Holds an encoder's sensor board at the right distance from a magnet on the motor shaft, and screens that magnet from the stray field of the winding. Sizes in mm, from the sleeve's seat on the rear shield.
- Shield: register 45 H7, 1.5 deep; three M3 screws on a 34 circle.
- Board: 42 across, 1.6 thick, held by the same screws. A chip under it is 1.2 high.
- Magnet: its face at 7.3, in a turning hub 14 across. The gap to the chip should be 1.5, and between 1.1 and 2 with all tolerances.
- Other parts under the board lie within 27 across.
- Air at 100 °C; no corrosion.
- 10,000 a year.

Screening calls for soft iron or steel, and concentric seats call for turning, so the sleeve is free-cutting steel, plated against rust. The seat for the board lies at 7.3 + 1.5 + 1.2 = 10 mm. This length is held to 0.05 mm, because it goes straight into the sensor's gap.

The outside is 44.96 mm and drops into the 45 mm register. The bore is 28 mm: it clears the parts under the board and leaves 1.3 mm of steel inside the screw holes. That makes the wall 8.5 mm thick between the holes, which is ample as a screen.

Above the seat, a rim 1.4 mm high surrounds the board with 0.25 mm of play and stays just below its top face. The three screws pass through plain 3.4 mm holes and clamp board and sleeve to the shield together, so the sleeve needs no threads.

The model, in CadQuery:

```python
"""Encoder sleeve."""

import cadquery as cq

SEAT_CORNER = 0.25
SLEEVE_D = 45
SLEEVE_PLAY = 0.04
SLEEVE_BORE = 28
SLEEVE_H = 10
SLEEVE_RIM = 1.4
SLEEVE_EDGE = 0.3
ENCODER_D = 42
ENCODER_SCREW_CIRCLE = 34
M3_CLEAR = 3.4

r, top = (SLEEVE_D - SLEEVE_PLAY) / 2, SLEEVE_H + SLEEVE_RIM
seat_r = ENCODER_D / 2 + SEAT_CORNER

sleeve = (
    cq.Workplane("XZ")
    .moveTo(SLEEVE_BORE / 2, 0)
    .lineTo(r - SLEEVE_EDGE, 0)
    .lineTo(r, SLEEVE_EDGE)
    .lineTo(r, top - SLEEVE_EDGE)
    .lineTo(r - SLEEVE_EDGE, top)
    .lineTo(seat_r, top)
    .lineTo(seat_r, SLEEVE_H + SEAT_CORNER)
    .tangentArcPoint((-SEAT_CORNER, -SEAT_CORNER))
    .lineTo(SLEEVE_BORE / 2, SLEEVE_H)
    .close()
    .revolve(360, (0, 0, 0), (0, 1, 0))
)

encoder_screws = (
    cq.Workplane("XY")
    .polarArray(ENCODER_SCREW_CIRCLE / 2, 90, 360, 3)
    .circle(M3_CLEAR / 2)
    .extrude(top)
)

result = sleeve.cut(encoder_screws)
```
